Two of these hold a lift motor's plate on a drone's round arm, 30 mm in outside diameter with a 1 mm wall, and must slide and turn on it until the plate lines up with a socket in the arm, before they are locked. From the arm's axis, the plate's underside is 18 mm up; its M3 countersunk screws come down 19 mm to either side, reach 7 mm below the plate, and lie in two rows 66 mm apart along the arm, one for each clamp. The rotor lifts with 130 N and its 5 N m of torque pushes the pair sideways in opposite directions, about 76 N each; the plate and motor cover everything from above, and 480 are needed a year.

Each clamp takes 65 N of lift and 76 N sideways, so the thin arm must be gripped all round and not pierced. I mill a slit ring from 6061, 12 mm long along the arm, with a 30.1 mm bore and 0.5 mm chamfers that spare the tube's paint.

The ring flares to a flat top 56 mm wide, which gives the plate a broad seat outside its screws. Under the arm the wall is about 4.4 mm.

The plate blocks access from above, so the 2 mm slit is at the side and its pinch screw comes from below, through an ear. That screw shares one tapped hole with the plate screw above it: an M3 x 20 ends 7 mm above the axis, and the plate screw ends at 11 mm. One drilling thus serves both. The hole on the far side takes only a plate screw. Were it just as deep, 19 mm, its foot would come within 0.05 mm of the sloping flank, where drill or tap would break out. So that hole is only 10 mm deep, with 8 mm of thread; this leaves over 3 mm of metal beside it.

The outline is milled from both faces, the holes are made square to the flat, and the slit is cut last, while the ring is still stiff for everything before it.

The model, in OpenSCAD:

```openscad
// Motor clamp. A slit collar with a flat top, drawn in (x, y): y points up to the plate, and z is the arm's axis.

$fn = 96;
eps = 0.01;

CUTTER_R = 3;  // inside corners of the milled outline
LEAD_IN = 0.5;
M3_CLEAR = 3.4;
M3_TAP = 3;
ARM_SEAT = 30.1;
CLAMP_WIDE = 47;
CLAMP_T = 12;
CLAMP_TOP = 18;
CLAMP_BOTTOM = 19.5;
CLAMP_EAR = 13;
CLAMP_SLIT = 2;
CLAMP_SCREW_X = 19;
CLAMP_FLARE = [56, 4];  // width under the plate, and the height at which it starts to widen
CLAMP_BLIND = 10;  // depth of the hole away from the slit, 8 of it tapped: as deep as the other, it would break out of the flank

// A hole along y, between two heights.
module rod(d, x, start, end) {
    translate([x, start, 0])
        rotate([-90, 0, 0])
            cylinder(d = d, h = end - start);
}

// A ring that flares up to the motor plate, with an ear for the pinch screw.
module clamp_outline() {
    top = CLAMP_FLARE[0] / 2;
    start = CLAMP_FLARE[1];
    lean = atan(CLAMP_TOP / top) - acos(CLAMP_BOTTOM / norm([top, CLAMP_TOP]));  // where the flare leaves the ring
    from = 180 - lean;
    to = 360 - asin(CLAMP_EAR / CLAMP_BOTTOM);
    steps = 60;
    ring = [for (i = [0:steps])
        let (angle = from + (to - from) * i / steps)
        CLAMP_BOTTOM * [cos(angle), sin(angle)]];

    offset(r = -CUTTER_R)
        offset(delta = CUTTER_R)
            polygon(concat(ring, [
                [CLAMP_WIDE / 2, -CLAMP_EAR],
                [CLAMP_WIDE / 2, start],
                [top, CLAMP_TOP],
                [-top, CLAMP_TOP]
            ]));
}

// The arm's seat, with a lead-in at both ends.
module arm_seat() {
    cylinder(d = ARM_SEAT, h = CLAMP_T + 2 * eps, center = true);
    for (side = [0, 1])
        mirror([0, 0, side])
            translate([0, 0, CLAMP_T / 2 - LEAD_IN])
                cylinder(r1 = ARM_SEAT / 2, r2 = ARM_SEAT / 2 + LEAD_IN + eps, h = LEAD_IN + eps);
}

difference() {
    linear_extrude(CLAMP_T, center = true)
        clamp_outline();

    arm_seat();

    // slit
    translate([0, -CLAMP_SLIT / 2, -CLAMP_T / 2 - eps])
        cube([CLAMP_WIDE, CLAMP_SLIT, CLAMP_T + 2 * eps]);

    // M3
    rod(M3_TAP, -CLAMP_SCREW_X, CLAMP_TOP - CLAMP_BLIND, CLAMP_TOP + eps);
    rod(M3_TAP, CLAMP_SCREW_X, 0, CLAMP_TOP + eps);
    rod(M3_CLEAR, CLAMP_SCREW_X, -CLAMP_EAR - eps, 0);
}
```
